This part is the foot of a raised floor pedestal, lying on a concrete slab and holding up a steel tube of 24 mm outside diameter and 1.9 mm wall. The tube stands square on the foot's centre, and the joint covers a ring from 16.8 to 24 mm across; the tube's lower end must be able to drain through the foot during wet finishing. At the joint the foot takes 4 kN downward together with 139 N·m of bending from any side, and must keep no lasting set. It is held by floor adhesive or by M8 anchors alone, with 16 mm washers, and an M6 screw into the slab must clamp an earth lug to it. It has to fit within a 120 mm circle and weigh no more than 0.25 kg, and 200,000 are needed a year.

The bending decides the shape; the downward load can go straight into the slab if the seat under the tube lies level with the rim. I press the foot from 3.5 mm S355MC strip. That stays within two to one of the tube's wall, so the tube can be ring projection welded on.

A ring bead 2 mm high and eight ribs 1.8 mm high stiffen the disc without added metal. They are hollow below, since pressed sheet keeps one thickness, and adhesive keys into them. Crowns have a 10 mm radius and roots 3.5 mm, one thickness, so the steel forms without cracking.

Four 10 mm anchor holes and four 6.6 mm earth holes alternate between the ribs on an 80 mm circle. Each has a 17 mm flat round it, enough for the M8 washer, and a 100 mm disc leaves 5 mm outside the anchor holes. They are pierced after forming. A 10 mm centre hole drains the tube and locates the plate in the press and the welder.

The part in FreeCAD (millimetres):

```python
"""Foot plate."""

import FreeCAD as App
import Part
from FreeCAD import Vector

PLATE_D = 100
SHEET = 3.5
BEAD_CIRCLE = 48
BEAD_HEIGHT = 2
RIB_COUNT = 8
RIB_HEIGHT = 1.8
RIB_NOSE = 39  # from the axis to the centre of a rib's round end
CROWN_R = 10  # across the top of bead and ribs
ROOT_R = SHEET  # where they leave the flat
FORM_DEPTH = 30  # of the embossing punch and die
HOLE_CIRCLE = 80
HOLE_COUNT = 4  # of each size
ANCHOR_D = 10  # M8 floor anchor, ISO 273 coarse
EARTH_D = 6.6  # M6 screw into the slab with the earth lug under its head, ISO 273 medium
DRAIN_D = 10  # centres the plate in the press and the welder, and drains the tube in plating

ORIGIN = Vector(0, 0, 0)
X_AXIS = Vector(1, 0, 0)
Z_AXIS = Vector(0, 0, 1)


def polar_array(shape, start, count):
    return [shape.rotated(ORIGIN, Z_AXIS, start + i * 360 / count) for i in range(count)]


def embossed_form(diameter, inset):
    """A round block whose top is the plate's upper face (inset 0) or its underside (inset SHEET)."""
    crown = CROWN_R - inset
    top = SHEET - inset
    sides = Part.makePolygon([
        Vector(RIB_NOSE + crown, 0, 0),
        Vector(BEAD_CIRCLE / 2, 0, 0),
        Vector(BEAD_CIRCLE / 2, crown, 0),
        Vector(RIB_NOSE, crown, 0),
    ])
    nose = Part.makeCircle(crown, Vector(RIB_NOSE, 0, 0), Z_AXIS, 0, 90)
    rib = Part.Face(Part.Wire(sides.Edges + [nose])).revolve(ORIGIN, X_AXIS, 180)
    rib = rib.translated(Vector(0, 0, SHEET + RIB_HEIGHT - CROWN_R))
    ribs = polar_array(rib, 180 / RIB_COUNT, RIB_COUNT)
    bead = Part.makeTorus(
        BEAD_CIRCLE / 2, crown, Vector(0, 0, SHEET + BEAD_HEIGHT - CROWN_R), Z_AXIS
    )
    block = Part.makeCylinder(diameter / 2, FORM_DEPTH, Vector(0, 0, top - FORM_DEPTH))
    form = block.fuse(bead).fuse(ribs)

    flats = [
        f for f in form.Faces
        if isinstance(f.Surface, Part.Plane) and abs(f.CenterOfMass.z - top) < 1e-6
    ]
    roots = sorted((e for f in flats for e in f.Edges), key=lambda e: e.Length)[:-1]  # all but the rim
    valleys = [e for e in form.Edges if isinstance(e.Curve, Part.BSplineCurve)]  # where the ribs run into the bead
    return form.makeFillet(ROOT_R + inset, roots + valleys)


def drill(diameter, radius):
    return Part.makeCylinder(diameter / 2, SHEET + BEAD_HEIGHT, Vector(radius, 0, 0))


upper, under = embossed_form(PLATE_D, 0), embossed_form(PLATE_D, SHEET)
plate = upper.cut(under)  # bead and ribs are hollow underneath
holes = polar_array(drill(ANCHOR_D, HOLE_CIRCLE / 2), 180 / HOLE_COUNT, HOLE_COUNT)
holes += polar_array(drill(EARTH_D, HOLE_CIRCLE / 2), 0, HOLE_COUNT)
holes.append(drill(DRAIN_D, 0))
plate = plate.cut(holes)

result = plate
Part.show(result)
```
